- Takes a servo's motion to a toy gripper's finger through a spring, so that a forced finger can yield.
- Datum: pivot axis; z up from the gripper's underside; mm.
- Fixed pivot post: 7 across at z 1.8, narrowing 0.6° a side up to z 17.4. Thrust face at z 2, keeper at z 17.45.
- Pinion: 10 teeth, module 0.7, shift +0.4, z 15.2 to 18.4, centre 17.5 away at 226.5°. The servo's top, at z 15, lies under the gear.
- The finger turns on this part: bore 9.45, z 2.05 to 5.75. Its lug stands at −30°, radius 8.3 to 9.6, up to z 15.
- Spring: coil 10 inside and 11.8 outside, between finger and gear. Its two legs point outward, 28° apart about −30°, each parallel to a radius with its centreline 1.4 outside it. They must pinch this part and the finger's lug alike.
- Travel 45°. Torque 0.04 N m, 0.075 at most.
- Indoors, no upkeep; 20,000 a year.

A 17.5 mm centre distance with a 10-tooth pinion of module 0.7 calls for 40 teeth, which gives 4:1. The travel of 45° uses five of them, so only seven are moulded. A shift of −0.4 matches the pinion's +0.4.

At 0.075 N m the tooth force is 75 / 14 = 5.4 N. On a face 2 mm wide that gives about 5.4 / (2 × 0.7 × 0.35) = 11 MPa, low for acetal. Acetal also runs dry on the post and in the finger.

Below the teeth a sleeve, 9.2 mm across at its foot, passes through the spring and carries the finger. Its bore tapers with the post, so the play stays near 0.2 mm over the whole length.

A lug at radius 6.7 to 8 mm hangs between the spring's legs, just inside the finger's lug, so the same legs grip both.

The part is injection moulded, parted under the teeth.

The part in CadQuery (millimetres):

```python
"""Drive sector."""

import math
import cadquery as cq

Z = cq.Vector(0, 0, 1)
GRIP_FLOOR = 1.8
FINGER_Z = 2.05
FINGER_T = 3.7
MODULE = 0.7
SECTOR_TEETH = 40
PINION_SHIFT = 0.4
BACKLASH = 0.14
PINION_ANGLE = 226.5
PIVOT_D = 7
PIVOT_PLAY = 0.2
SERVO = (16, 8.2, 13.2)
SERVO_TOP = GRIP_FLOOR + SERVO[2]
SECTOR_Z = SERVO_TOP + 0.2
SECTOR_T = 2
SLEEVE_D = 9.2
SAVER_WIRE = 0.9
SAVER_R = 5.45
SAVER_BEND = 1.4
SAVER_ANGLE = -30
SAVER_SPREAD = 14
SECTOR_LUG = (6.7, 8)
GRIP_DECK = FINGER_Z + FINGER_T + 0.25


def slope(degrees):
    return math.tan(math.radians(degrees))


def polar(r, a):
    return r * math.cos(math.radians(a)), r * math.sin(math.radians(a))


def post(at, way, length, d, draft):
    """A round boss or core pin of diameter d at `at`, which narrows along `way`; a negative draft widens it."""
    return cq.Solid.makeCone(d / 2, d / 2 - length * slope(draft), length, cq.Vector(*at), way)


def gear(teeth, shift=0.0, phase=0.0):
    """Involute teeth of 20 degrees; one of them points `phase` degrees from +x."""
    pressure, pitch = math.radians(20), MODULE * teeth / 2
    base, root, tip = pitch * math.cos(pressure), pitch - MODULE * (1.25 - shift), pitch + MODULE * (1 + shift - 0.1 * bool(shift))
    involute = lambda r: math.tan(a := math.acos(min(base / r, 1))) - a
    half = lambda r: math.degrees((MODULE * (math.pi / 2 + 2 * shift * math.tan(pressure)) - BACKLASH / 2) / (2 * pitch) + involute(pitch) - involute(r))
    radii = [base + (tip - base) * t for t in (0, 0.2, 0.55, 1)]
    outline = cq.Workplane("XY").moveTo(*polar(base, phase - half(base)))
    for k in range(teeth):
        at = phase + 360 * k / teeth
        rising, falling = [polar(r, at - half(r)) for r in radii], [polar(r, at + half(r)) for r in radii[::-1]]
        following = at + 360 / teeth - half(base)
        outline = (
            outline.spline(rising[1:], includeCurrent=True)
            .lineTo(*falling[0])
            .spline(falling[1:], includeCurrent=True)
            .lineTo(*polar(root, at + half(base) + 0.5))
            .lineTo(*polar(root, following - 0.5))
            .lineTo(*polar(base, following))
        )
    return outline.close()


def lead_in(at, way, d):
    """A chamfer of 0.3 at the mouth of a bore."""
    return post(at, way, 0.4, d + 0.6, 45)


def fan(first, last, radius=20):
    """All that lies between two directions from the origin."""
    return cq.Workplane("XY").polyline([(0, 0), *(polar(radius, first + (last - first) * k / 3) for k in range(4))]).close()


def saver_lug(inner, outer, z=0.0, inset=0.0):
    """It is a little wider than the gap between the saver spring's legs, so that they pinch it."""
    inner, outer = inner + inset, outer - inset
    reach = SAVER_BEND - SAVER_WIRE / 2 + 0.2 - inset
    corner = lambda r, side: polar(r, SAVER_ANGLE + side * (SAVER_SPREAD + math.degrees(math.asin(reach / r))))
    return (
        cq.Workplane("XY", origin=(0, 0, z))
        .moveTo(*corner(inner, -1))
        .lineTo(*corner(outer, -1))
        .threePointArc(polar(outer, SAVER_ANGLE), corner(outer, 1))
        .lineTo(*corner(inner, 1))
        .threePointArc(polar(inner, SAVER_ANGLE), corner(inner, -1))
        .close()
    )


def timing_mark(radius, angle, z):
    """A dimple that is set against its mate's, with the servo in the middle of its travel."""
    return post((*polar(radius, angle), z), -Z, 0.3, 0.9, 30)


def make_drive_sector():
    """z = 0 is the underside of its teeth; its sleeve runs down through the saver spring and the driven finger"""
    step, length = 360 / SECTOR_TEETH, SECTOR_Z - FINGER_Z
    drop = SECTOR_Z - GRIP_DECK
    lug = cq.Solid.makeLoft([saver_lug(*SECTOR_LUG).val(), saver_lug(*SECTOR_LUG, z=-drop, inset=drop * slope(0.55)).val()])
    return (
        gear(SECTOR_TEETH, -PINION_SHIFT, PINION_ANGLE)
        .extrude(SECTOR_T)
        .intersect(fan(PINION_ANGLE - 3.5 * step, PINION_ANGLE + 3.5 * step).extrude(SECTOR_T))
        .union(saver_lug(SAVER_R - 1, SECTOR_LUG[1]).extrude(SECTOR_T))
        .union(cq.Workplane("XY").circle(SAVER_R + SAVER_WIRE / 2).extrude(SECTOR_T))
        .union(post((0, 0, -length), Z, length, SLEEVE_D, -0.55))
        .faces("<Z")
        .edges()
        .chamfer(0.3)
        .union(lug)
        .cut(post((0, 0, -length), Z, length + SECTOR_T, PIVOT_D + PIVOT_PLAY, 0.6))
        .cut(lead_in((0, 0, -length), Z, PIVOT_D + PIVOT_PLAY))
        .cut(timing_mark(11.6, PINION_ANGLE, SECTOR_T))
    )


result = make_drive_sector()
```
